In a walking exoskeleton this link joins the right hip drive to the frame behind the wearer. Positions are (rearward, up) in mm from the hip axis.

- Outboard face, drive output: 14 mm pilot at (0,0); eight M6 on a 32 mm circle, the first 22.5° from the top; 4 mm dowel at (0,22).
- Outboard face, end-stop block: on a line 32.5° rearward of the top, an 8 mm dowel at radius 52.5 and two M5, 6 either side of the line, 63 out.
- Inboard face, frame corner: M6 at (102,111), (102,133), (151,111), (151,133). The corner's front edge is at 92.
- Inboard face, camera mount: M5 at (-11,106) and (25,106); clamp bolt, M5, at (7,109).
- Load: 90 N m about the hip axis, together with 59 N m about the vertical from the thigh cuff, and the cuff's own push of 530 N, fore or aft, at the hip axis (90 N m over 170 mm).
- The wearer's hip is close inboard, so no drive or stop screw may stand proud there.
- Two a year, light.

The 59 N m about the vertical decides the thickness, because it bends the link across its thin way. I take 10 mm 6061-T6 plate. The rear arm is 40 mm high, so it sees 59,000 / (40 × 10² / 6) = 89 MPa across. Its middle lies 122 mm above the hip axis, so the cuff's push adds to the torque there: 90 + 530 × 0.122 = 155 N m, or 58 MPa in its plane. Two screw holes in its height raise these to 132 and 84 MPa. There and at the elbow I estimate just under 220 MPa against a yield of 240; a load test must confirm it.

The elbow between hip and arm has a 50 mm radius to spread that stress. A 24 by 26 mm window saves mass ahead of the narrow arm, where the plate is deeper.

Round the hip the plate is a 96 mm disc with six 10 mm lightening holes. The position beside the stop block stays solid. Milling gives the fitted pilot and dowel bores and the counterbores: 6.5 mm deep for the M6 heads and 5.5 mm for the stop's M5, so none stands proud inboard.

The model, in build123d:

```python
"""Waist link right. The origin is on the hip axis, at the inboard face; rearward is -X, up is +Y and outboard is +Z.
The left link is drawn first, with rearward along +X, and then mirrored."""

import math
from functools import cache
from build123d import *

HIP_Z = 860
LINK_T = 10
HIP_RANGE = (-15, 125)
KNEE_RANGE = (0, 110)
LEAD = 0.5  # lead-in chamfer
OUTPUT_BORE = 14
OUTPUT_PCD = 32
BOLT_START = 22.5
CLOCK_DOWEL = (0, 22)
CLOCK_D = 4
STOP_SCREWS = [(-6, 63), (6, 63)]
BLOCK_PIN_D = 8
BLOCK_PIN_R = 52.5
STOP_LUG_ANGLES = {"hip": (90, -135), "knee": (180, 0)}  # the thigh's two lugs that meet the stop block, from the top toward the rear
RANGES = {"hip": HIP_RANGE, "knee": KNEE_RANGE}
STOP_ANGLE = {joint: (sum(STOP_LUG_ANGLES[joint]) + sum(ends)) / 2 for joint, ends in RANGES.items()}  # the stop block's middle, from the top toward the rear
RING_D = 96
DISC_HOLE_D, DISC_HOLE_R, DISC_HOLE_ANGLES = 10, 34, (45, 90, 135, 180, 225, 270, 315)
WAIST_OUTLINE = [(-18, 0, 0), (-18, 128, 12), (10, 142, 20), (162, 142, 6), (162, 102, 6), (78, 102, 50), (22, 0, 0)]
WAIST_WINDOW = (46, 117, 24, 26)  # its middle, width and height, ahead of the narrow arm that the thigh cuff bends and twists
BEAM_Z = 982
CORNER_SCREWS = [(y, z) for y in (102, 151) for z in (-11, 11)]
ARM_Z = 966
BLOCK_SCREWS = (-11, 25)
THUMB_Y = 7
RIB_RISE = 3
CLEAR = {3: 3.4, 4: 4.5, 5: 5.5, 6: 6.6, 8: 9}
ABOVE = (Align.CENTER, Align.CENTER, Align.MIN)


def polar(r, angle):
    """A point on a joint, by its angle from the top."""
    return r * math.sin(math.radians(angle)), r * math.cos(math.radians(angle))


def circle_of(pcd, count, start=0):
    return [polar(pcd / 2, start + 360 * k / count) for k in range(count)]


def swung(points, angle):
    """Points drawn at the top of a joint, swung round by that angle."""
    c, s = math.cos(math.radians(angle)), math.sin(math.radians(angle))
    return [(x * c + y * s, y * c - x * s) for x, y in points]


def shifted(points, by):
    return [(x + by[0], y + by[1]) for x, y in points]


OUTPUT_BOLTS = circle_of(OUTPUT_PCD, 8, BOLT_START)


def revolved(profile, points=((0, 0),), plane=Plane.XY, mode=Mode.ADD):
    """Adds or cuts a (radius, level) profile round each point."""
    face = Face(Wire.make_polygon([(r, 0, z) for r, z in profile]))
    with Locations(plane), Locations(*points):
        add(Solid.revolve(face, 360, Axis.Z), mode=mode)


def rod(d, z0, z1, points=((0, 0),), plane=Plane.XY, mode=Mode.ADD):
    with Locations(plane.offset(min(z0, z1))), Locations(*points):
        Cylinder(d / 2, abs(z1 - z0), align=ABOVE, mode=mode)


def drill(d, z0, z1, points=((0, 0),), plane=Plane.XY):
    rod(d, z0, z1, points, plane, Mode.SUBTRACT)


def countersink(d, top_d, z, way, points=((0, 0),), plane=Plane.XY, clear=0.5):
    """A 90 degree cone on a hole of d whose mouth is at z; way is +1 or -1, into the piece."""
    revolved([(0, z - way * clear), (top_d / 2, z - way * clear), (top_d / 2, z), (d / 2, z + way * (top_d - d) / 2), (0, z + way * (top_d - d) / 2)],
             points, plane, Mode.SUBTRACT)


def seat(d, z0, z1, points=((0, 0),)):
    """A through hole that fits, with a lead-in at both ends."""
    drill(d, z0, z1, points)
    countersink(d, d + 2 * LEAD, z0, 1, points)
    countersink(d, d + 2 * LEAD, z1, -1, points)


def outline(corners):
    """A face through (x, y, radius) corners."""
    with BuildSketch(mode=Mode.PRIVATE) as shape:
        add(Face(Wire.make_polygon([c[:2] for c in corners])))
        for x, y, r in corners:
            if r:
                fillet(shape.vertices().sort_by_distance((x, y, 0))[0], r)
    return shape.sketch


def blend(shape, radius):
    """Rounds the corners where a link's arms meet its ring."""
    fillet([v for v in shape.vertices() if abs(math.hypot(v.X, v.Y) - RING_D / 2) < 0.01 and abs(v.Y) > 0.01], radius)


def output_seat(joint):
    """Pilot, dowel, sunk bolt circle, lightening holes and stop block holes of a waist or shank link."""
    stop = swung(STOP_SCREWS, STOP_ANGLE[joint])
    seat(OUTPUT_BORE, 0, LINK_T)
    seat(CLOCK_D, 0, LINK_T, [CLOCK_DOWEL])
    seat(BLOCK_PIN_D, 0, LINK_T, [polar(BLOCK_PIN_R, STOP_ANGLE[joint])])
    drill(CLEAR[6], 0, LINK_T, OUTPUT_BOLTS)
    drill(11, 0, 6.5, OUTPUT_BOLTS)
    drill(CLEAR[5], 0, LINK_T, stop)
    drill(9.5, 0, 5.5, stop)
    drill(DISC_HOLE_D, 0, LINK_T, [polar(DISC_HOLE_R, a) for a in DISC_HOLE_ANGLES if abs(a - STOP_ANGLE[joint]) > 20])


@cache
def make_waist_link_left():
    with BuildPart() as link:
        with BuildSketch() as shape:
            add(outline(WAIST_OUTLINE))
            Circle(RING_D / 2)
            blend(shape, 8)
            with Locations(WAIST_WINDOW[:2]):
                RectangleRounded(*WAIST_WINDOW[2:], 10, mode=Mode.SUBTRACT)
        extrude(amount=LINK_T)
        output_seat("hip")
        drill(CLEAR[6], 0, LINK_T, shifted(CORNER_SCREWS, (0, BEAM_Z - HIP_Z)))
        drill(CLEAR[5], 0, LINK_T, [(y, ARM_Z - HIP_Z) for y in BLOCK_SCREWS] + [(THUMB_Y, ARM_Z + RIB_RISE - HIP_Z)])
    return link.part


result = mirror(make_waist_link_left(), Plane.YZ)
```
